This part carries the idler at the right-hand end of a slide stainer's travel belt, and lets a technician tension the belt from outside the end wall.

From the wall's outer face (x outwards) and the belt's centre line (y = 0, z = 0):

- Idler axle upright at x = −14. It must move 5 mm inwards to fit the belt and 2 mm outwards to tighten it. Its foot is 16 mm across, stands at z = −35 and has an M5 thread from below. An M4 thread crosses it at z = −19 for the tensioning screw.
- Idler: 36 mm across, underside at z = −9.5. It turns through a window in the wall whose lower edge is at z = −11.
- Wall: 3 mm thick, with a slot 64 wide and 8 high centred at z = −35, M5 threads at y = ±21, z = −19, and a 5.5 mm hole between them.
- The outer panel is 25.5 mm away.

Belt pull is 90 N inwards at rest, 45 N a strand. If the motor stalls, up to half of its 79 N is added to each strand at the idler: 2 × (45 + 39.5) = 169 N. The place is dry. Yearly need: 200.

The pull is inwards, so the best seat is the wall's outer face: the belt then presses the bracket on, and the screws only stop it from tipping. That makes an angle of 3 mm S235, laser-cut with one bend and zinc-plated, whose shelf passes in through the wall's slot.

The shelf is 62 mm wide and carries the axle's foot at z = −35. A slot of 12.5 × 5.5 mm gives the M5 screw below the foot its 7 mm of travel. With the belt 36.5 mm above the sheet's middle, the shelf sees at most 169 × 36.5 = 6.2 N m. Across the slot 56.5 mm of width remain, which gives 73 MPa, under a third of the steel's yield strength of 235 MPa.

The leg stops at z = −11, 1.5 mm under the idler, which overhangs the wall. It has two 5.5 mm holes for the fixing screws. Between them a 4.5 mm hole takes the tensioning screw, whose head bears on the leg and draws the axle outwards.

The part in CadQuery (millimetres):

```python
"""Idler bracket, drawn where it stands in the machine.

The brief's datum lies at x = 673, y = 304, z = 160; the axes point the same way.
"""

import cadquery as cq

SIDES = (-1, 1)
CLEAR = {3: 3.4, 4: 4.5, 5: 5.5, 6: 6.6}  # ISO 273 clearance holes
PLATE = 3
END = 700
CHEEK_W = 30
BAY = END - CHEEK_W
WALL_OUT = BAY + PLATE
BELT_Y = 304
MOTOR_X, BELT_CENTRES = -636, 1295
IDLER_X = MOTOR_X + BELT_CENTRES
BRACKET_W = 62
BRACKET_BOLTS = 42
IDLER_SHELF_Z = 122
IDLER_TOP = 149
IDLER_REACH = 26
JACK_Z = 141
TENSION = (-5, 2)

x = WALL_OUT + PLATE

# The folded sheet
part = (
    cq.Workplane("XZ", origin=(0, BELT_Y, 0))
    .polyline([
        (BAY - IDLER_REACH, IDLER_SHELF_Z),
        (x, IDLER_SHELF_Z),
        (x, IDLER_TOP),
        (WALL_OUT, IDLER_TOP),
        (WALL_OUT, IDLER_SHELF_Z + PLATE),
        (BAY - IDLER_REACH, IDLER_SHELF_Z + PLATE),
    ])
    .close()
    .extrude(BRACKET_W / 2, both=True)
    .edges(cq.selectors.NearestToPointSelector((WALL_OUT, BELT_Y, IDLER_SHELF_Z + PLATE)))
    .fillet(PLATE)
    .edges(cq.selectors.NearestToPointSelector((x, BELT_Y, IDLER_SHELF_Z)))
    .fillet(2 * PLATE)
)

# The axle's tension slot
part = (
    part.copyWorkplane(cq.Workplane("XY", origin=(IDLER_X + sum(TENSION) / 2, BELT_Y, IDLER_SHELF_Z)))
    .slot2D(TENSION[1] - TENSION[0] + CLEAR[5], CLEAR[5])
    .cutBlind(PLATE)
)

# Holes for the bracket screws and the jack screw
part = (
    part.copyWorkplane(cq.Workplane("YZ", origin=(x, BELT_Y, JACK_Z)))
    .pushPoints([(s * BRACKET_BOLTS / 2, 0) for s in SIDES])
    .circle(CLEAR[5] / 2)
    .cutBlind(-PLATE)
    .pushPoints([(0, 0)])
    .circle(CLEAR[4] / 2)
    .cutBlind(-PLATE)
)

result = part
```
